At each front corner of an instrument case a post joins two rails, a side sheet and the front panel; one design must serve left and right, 200 a year. Taking x inwards from the rails' end face, y back from the case's front edge and z from mid-height, M3 countersunk screws enter the rails at y 14, z ±61.5 mm; the 3 mm panel has its front face at y 13 and its end at x 0.4, a gap that should not show, and carries M4 studs with 5.5 mm flanges at x 11, z ±48 that arrive sideways; and the 2 mm side sheet, outer face at x 0, starts at y 20.4 and takes 6-32 screws at y 28, z ±35. The rails leave 113.4 mm of height free behind the panel, and a tug on a connector puts up to 65 N on one stud.

The studs arrive sideways, so they need open forks, not holes. I extrude the section in 6063-T6, saw it, and mill the forks and the height steps.

A blade 4 mm thick and 20 mm deep takes the countersunk rail screws and covers the rails' ends over 133 mm. Behind the panel stands a seat 16 mm wide and 5 mm thick, with two forks 7 mm wide that clear the stud flanges. A stud's 65 N acts 6.5 mm from the tail, which puts under 10 MPa in the seat.

The tail is 2.5 mm thick, lies inside the side sheet and runs back to 35 mm. Seat and tail are 112.8 mm high, so they pass between the rails.

A rib 2.5 mm wide, 0.4 mm in front of the panel, hides the gap at its end. The post is symmetrical about mid-height, so turning it over makes the other hand.

CAD program (build123d, mm):

```python
"""Front post. Its origin is the brief's, but x points outwards here, so the seat and tail lie at negative x."""

from build123d import *

WIDTH = 432
HEIGHT = 133
OPENING = 117
PANEL_T = 3
THICK = 2
RECESS, PLAY, EDGE_R = 13, 0.3, 0.4  # panels behind the lips, play at a cut edge, corners of the profiles
LIP = 4
STOP_H = 1.8
PORT = (14, 3)
BLADE, POST_D, NOSE = 4, 20, 2
RIB_W, RIB_D, RIB_GAP = 2.5, 1.8, 0.4
SEAT_W, SEAT_T, TAIL_T, TAIL_END, TAIL_HOLE, TAIL_PITCH = 16, 5, 2.5, 35, 28, 70  # panel seat and side tail
RAIL_L = WIDTH - 2 * BLADE
PANEL_H = OPENING - 2 * PLAY
SEAT_H = OPENING - 2 * (STOP_H + PLAY)
CLEAR6 = 3.8
CLEAR3 = 3.4
SINK3 = 6.8
PANEL_STUDS = (402, 96)
FORK_W = 7
CUT = Mode.SUBTRACT


def spread(dx, dy, at=(0, 0)):
    """The corners of a rectangle about a point; two points where one side is 0."""
    return sorted({(at[0] + i * dx / 2, at[1] + j * dy / 2) for i in (-1, 1) for j in (-1, 1)})


def row(count, pitch):
    return [(k - (count - 1) / 2) * pitch for k in range(count)]


FORK_ROOT = (RAIL_L - PANEL_STUDS[0] - FORK_W) / 2


def holes(d, places):
    with Locations(*places):
        Hole(d / 2)


def post_section(rib=True):
    seat, tail = RECESS + PANEL_T, -THICK - TAIL_T
    with BuildSketch() as section:
        Polygon((0, 0), (BLADE, 0), (BLADE, POST_D), (-THICK, POST_D), (-THICK, TAIL_END), (tail, TAIL_END), (tail, seat + SEAT_T),
                (-SEAT_W, seat + SEAT_T), (-SEAT_W, seat), (0, seat), align=None)
        if rib:
            with Locations((0, RECESS - RIB_GAP)):
                Rectangle(RIB_W, RIB_D, align=Align.MAX)
        fillet(section.vertices(), EDGE_R)
    return section.sketch


def make_post(rib):
    with BuildPart() as post:
        extrude(post_section(rib), HEIGHT / 2, both=True)
        with BuildSketch(Plane.YZ):  # only the blade runs past the rails
            with Locations(*spread(0, PANEL_H + HEIGHT)):
                Rectangle(3 * TAIL_END, HEIGHT)
            with Locations(*spread(0, SEAT_H + HEIGHT, (RECESS, 0))):
                Rectangle(TAIL_END, HEIGHT, align=(Align.MIN, Align.CENTER))
        extrude(amount=-SEAT_W, mode=CUT)
        with BuildSketch(Plane.YZ):  # clipped corners
            Polygon((0, OPENING / 2 + LIP), (NOSE, HEIGHT / 2), (0, HEIGHT / 2), align=None)
            mirror(about=Plane.XZ)
        extrude(amount=BLADE, both=True, mode=CUT)
        with Locations(Plane.YZ.offset(BLADE)):
            holes(CLEAR6, spread(0, TAIL_PITCH, (TAIL_HOLE, 0)))
            with Locations(*spread(0, OPENING + 2 * PORT[1], (PORT[0], 0))):
                CounterSinkHole(CLEAR3 / 2, SINK3 / 2, counter_sink_angle=90)
    return post.part


with BuildPart() as post:
    add(make_post(rib=True))
    with Locations(*[(-FORK_ROOT, RECESS, z) for z in row(2, PANEL_STUDS[1])]):
        Box(SEAT_W, POST_D, FORK_W, align=(Align.MAX, Align.MIN, Align.CENTER), mode=CUT)

result = post.part
```
